A 15 g indoor toy quadcopter hangs on four propellers, two of each hand. This one turns clockwise seen from above. 600,000 are needed a year.

Datum: the motor axis at the top of the motor's tower, z up.

- Shaft: 0.8 mm diameter, plain, its tip at z 3.2 mm.
- The tower is fixed; nothing that turns may touch it.
- The next shafts stand 31.8 mm away and carry propellers of the same diameter.
- Nothing may rise above z 7 mm, the lid of the storage tray.
- Thrust: 3.75 g in hover, at no more than about 46,000 rpm.
- Top speed 52,000 rpm, where the motor gives 0.25 mN·m.
- The user pushes it on and pulls it off with fingers, yet it must not slip or fly off.
- It strikes walls and floors in normal play.

Shafts 31.8 mm apart allow a 30 mm propeller with 1.8 mm between discs. I mould it in PA6, which fills thin blades and bends when it hits a wall.

The two blades are widest, 4.1 mm, at 8.5 mm radius, and their pitch falls from 25 degrees at the root to 14 at the tip. Thickness runs from 0.7 mm down to 0.3 mm. At 52,000 rpm a blade of about 0.024 g pulls with some 5 N; over about 1.5 mm² of root that is 3 to 4 MPa, which nylon carries easily. The thrust still has to be tested.

The hub is 3 mm across and starts 0.3 mm above the tower. Its bore takes 2.9 mm of shaft. Three flats guide the shaft at its own size, and only the deepest 1.1 mm is 0.04 mm tighter, so fingers can fit it. A cone at the mouth leads the shaft in. The sprue sits on the domed top, on the axis, and leaves a 1 mm flat there.

The part in CadQuery (millimetres):

```python
"""Propeller CW; z = 0 is the hub's underside, 0.3 above the top of the tower. SHAFT_TOP and HUB_Z are heights in the aircraft, where the tower's top is at 17.8."""

import math
import cadquery as cq

SHAFT_D = 0.8
SHAFT_TOP = 21
PROP_D, HUB_D, HUB_Z, HUB_H, HUB_DOME, BLADE_Z = 30, 3, 18.1, 4.3, 1.3, 2.5
GATE_MARK = 1  # flat on the dome, where the sprue is cut off
PROP_BORE, PROP_GRIP, PROP_GRIP_L = SHAFT_D + 0.1, SHAFT_D - 0.04, 1.1  # three flats guide the shaft, and grip it only at their far end, so that fingers can change a propeller
BLADE = [(0.8, 2.1, 25, 0.7), (2.5, 2.6, 24, 0.7), (4.5, 3.4, 22, 0.65), (6.5, 3.9, 20, 0.6), (8.5, 4.1, 18, 0.55), (10.5, 3.9, 17, 0.5), (12.3, 3.4, 16, 0.48), (13.7, 2.6, 15, 0.45),
         (14.6, 1.6, 14, 0.4), (PROP_D / 2, 0.6, 14, 0.3)]  # radius, chord, pitch angle, and the least thickness that fills
CAMBER, TAPER, TRAILING_EDGE = 0.045, 0.4, 0.22  # the first two as shares of the chord


def polar(r, angle):
    return r * math.cos(math.radians(angle)), r * math.sin(math.radians(angle))


def camber_line(r, chord, pitch, hand, s):
    """A point of the blade's mean line at radius r, from s = -1 at the trailing edge to 1 at the high, leading one."""
    half, rise = polar(chord / 2, pitch)
    return cq.Vector(r, hand * half * s, BLADE_Z + rise * s + CAMBER * chord * (1 - s * s))


def blade_section(r, chord, pitch, thickness, hand):
    """A cambered aerofoil, round at the nose and tapered to the trailing edge."""
    points = []
    for k in range(24):
        side, s = polar(1, 15 * k)
        aft = max(0, 1 - (s + 1) / 2 / TAPER)
        height = (thickness - (thickness - TRAILING_EDGE) * aft ** 2) * math.sqrt(1 - abs(s) ** (5 if s > 0 else 40))
        points.append(camber_line(r, chord, pitch, hand, s) - cq.Vector(0, 0, math.copysign(height / 2, side)))
    return cq.Wire.assembleEdges([cq.Edge.makeSpline(points, periodic=True, parameters=list(range(25)))])


def propeller(hand):
    blade = cq.Workplane(obj=cq.Solid.makeLoft([blade_section(*row, hand) for row in BLADE]))
    neck = HUB_H - HUB_DOME
    prop = (
        cq.Workplane("XZ")
        .moveTo(0, 0)
        .lineTo(HUB_D / 2 - 0.03, 0)
        .lineTo(HUB_D / 2, BLADE_Z - 0.7)
        .lineTo(HUB_D / 2, neck)
        .tangentArcPoint((GATE_MARK / 2, HUB_H), relative=False)
        .lineTo(0, HUB_H)
        .close()
        .revolve(360, (0, 0, 0), (0, 1, 0))
        .union(blade)
        .union(blade.rotate((0, 0, 0), (0, 0, 1), 180))
    )
    for flats, depth in ((PROP_GRIP, SHAFT_TOP - HUB_Z), (SHAFT_D, SHAFT_TOP - HUB_Z - PROP_GRIP_L)):
        triangle = cq.Workplane("XY").polygon(3, 2 * flats).extrude(depth)
        prop = prop.cut(cq.Workplane("XY").circle(PROP_BORE / 2).extrude(depth).intersect(triangle))
    lead_in = cq.Solid.makeCone(PROP_GRIP / 2 + 0.25, PROP_GRIP / 2 - 0.05, 0.4)  # lead-in for the shaft
    return prop.cut(cq.Workplane(obj=lead_in))


result = propeller(-1)
```
